Two inductive switches on a moving axis of a gantry robot pass over this target near each end of travel; the first one covered slows the axis, both together stop it. The switches are 18 mm across, 500 mm apart in one lane, and sense steel up to 8 mm away. Their faces pass 16.7 mm above a flat steel wall at least 9.5 mm thick, which reaches 15 mm to one side of the lane and 44 mm to the other. On that wider side, track rollers pass 3 mm above the wall, from 38 mm off the lane's middle outward. Both must stay covered from 30 mm before the buffer until it is pressed in by 60 mm. The switching point must be adjustable by 15 mm either way. Forty a year, for a dusty indoor hall.

Length follows from the switches: 500 + 30 + 60 = 590 mm, so the flag is 600 mm long. Stock plate of 12.7 mm leaves a 4 mm gap to the switch faces, half their range.

The flag is 44 mm wide and reaches 11 mm past the lane's middle on one side, 2 mm more than the switch's radius. On the other side it reaches 33 mm, 5 mm short of the track rollers, and two M8 flange bolts hold it there. Their heads stand 8.1 mm above the flag and would strike a switch, so they sit 23 mm off the lane. That leaves 5 mm beside the switch.

The bolts pass through 9 mm slots with 30 mm between end centres, which gives the 15 mm of adjustment each way. S235 is magnetic and cheap. Outline and slots are laser-cut in one go, the edges are broken, and the flag is painted.

CAD program (CadQuery, mm):

```python
"""Switch flag."""

import cadquery as cq

CLEAR = {3: 3.4, 4: 4.5, 6: 7, 8: 9, 10: 11, 12: 13.5, 14: 16, 16: 18, 20: 22, 24: 26}  # ISO 273

T13 = 12.7
EDGE_BREAK = 0.4  # on the open cut edges of plates and tubes that are too large to tumble
FLAG = (600, 44, T13)
FLAG_LANE = 11
FLAG_SLOT = 30
FLAG_SLOT_AT = (45, -12)


def flag_slots(length):
    x = length / 2 - FLAG_SLOT_AT[0]
    y = FLAG_SLOT_AT[1] - FLAG_LANE
    return [(x, y), (-x, y)]


l, w, t = FLAG

piece = (
    cq.Workplane("XY")
    .center(0, -FLAG_LANE)
    .rect(l, w)
    .extrude(t)
    .edges("|Z")
    .fillet(3)
)

# the slots set the switching point
slots = (
    cq.Workplane("XY")
    .pushPoints(flag_slots(l))
    .slot2D(FLAG_SLOT + CLEAR[8], CLEAR[8])
    .extrude(t)
)

result = piece.cut(slots).faces("|Z").edges().chamfer(EDGE_BREAK)
```
